Design the piece that links a tension rod to the sliding plate of a conveyor's tail pulley, through a slot in the rail between them. Two per conveyor, 120 a year.

Zero is the sliding plate's outer face; s runs toward the head from the tail axle. The plate is tapped for two M6 screws at s = 86 and 101, on the slot's middle line, driven from outside. The rail's web, 3 thick, starts 0.4 above the plate. Its slot is 12.8 high and 202 long, and its closed ends must stop the piece after 150 of travel. The M12 rod lies 20.4 above the plate, in line with the slot. It comes from the head's side and pushes with 1,200 N toward the tail; a thin nut jams it at s = 130. The piece must guide the plate up and down as well. Paint may not foul the sliding surfaces.

The slot and its travel give the length: 202 − 150 = 52, from s = 78 to 130. Over that length a neck 12 wide runs in the slot with 0.4 on each side. Above it the block widens to 20, starting 3.8 up, so the web has 0.4 of play on both faces.

Three levels in one small piece call for milling, from S235 flat bar. The foot is only 13 high, so that the two countersunk M6 screws can be reached from above. The eye stands at the head's end alone, 15 long, and is tapped M12. It leaves 4 mm of wall beside the thread and 7 between the nearer screw's head and the eye.

The rod's height tips the block with 1,200 × 0.0204 = 24.5 N m about the foot's tail edge. The screws, 8 and 23 from that edge, resist it; the farther one takes about 950 N.

CAD program (CadQuery, mm):

```python
"""Take-up block. A low foot, whose neck runs in the tail rail's slot, and an eye for the rod. z = 0 is the sliding plate's outer face, y is s, and x = 0 is the middle of the slot."""

import cadquery as cq

HALF_W = 300  # to the outside of the webs
RAIL_T = 3
BLOCK_SPAN, BLOCK_H, BLOCK_NECK, BLOCK_EYE = (78, 130), 20, 12, 15  # BLOCK_EYE: the length that is tapped for the rod
BLOCK_PLAY, BLOCK_EDGE = 0.4, 1  # to each face of the rail's web and of its slot; chamfer
BLOCK_FOOT, BLOCK_SCREWS = 13, (86, 101)  # from the slider; two M6
ROD_X = 314
ROD_D = 12
CLEAR = {4: 4.5, 5: 5.5, 6: 6.6, 8: 9, 10: 11, 12: 13.5}
SUNK_HEAD = {5: (11.2, 3), 6: (13.44, 4), 8: (17.92, 5)}  # ISO 10642: head and key
WEB_X = HALF_W - RAIL_T
TAIL_WEB_X = WEB_X - RAIL_T
SLIDE_X = TAIL_WEB_X - BLOCK_PLAY  # the sliders' outer faces
BLOCK_ROD = ROD_X - SLIDE_X
BLOCK_STEP, BLOCK_TOP = RAIL_T + 2 * BLOCK_PLAY, BLOCK_ROD + BLOCK_H / 2
UP = (True, False, False)  # centred in x only

start, end = BLOCK_SPAN
foot = cq.Workplane("XY", origin=(0, start, BLOCK_STEP)).box(
    BLOCK_H, end - start, BLOCK_FOOT - BLOCK_STEP, centered=UP
)
neck = cq.Workplane("XY", origin=(0, start, 0)).box(BLOCK_NECK, end - start, BLOCK_STEP, centered=UP)
eye = cq.Workplane("XY", origin=(0, end - BLOCK_EYE, BLOCK_FOOT)).box(
    BLOCK_H, BLOCK_EYE, BLOCK_TOP - BLOCK_FOOT, centered=UP
)

result = (
    foot.union(neck)
    .union(eye)
    .edges(">Z")
    .chamfer(BLOCK_EDGE)
    .copyWorkplane(cq.Workplane("XY", origin=(0, 0, BLOCK_FOOT)))
    .pushPoints([(0, s) for s in BLOCK_SCREWS])
    .cskHole(CLEAR[6], SUNK_HEAD[6][0], 90)
    .copyWorkplane(cq.Workplane("ZX", origin=(0, end, BLOCK_ROD)))
    .hole(ROD_D)
)
```
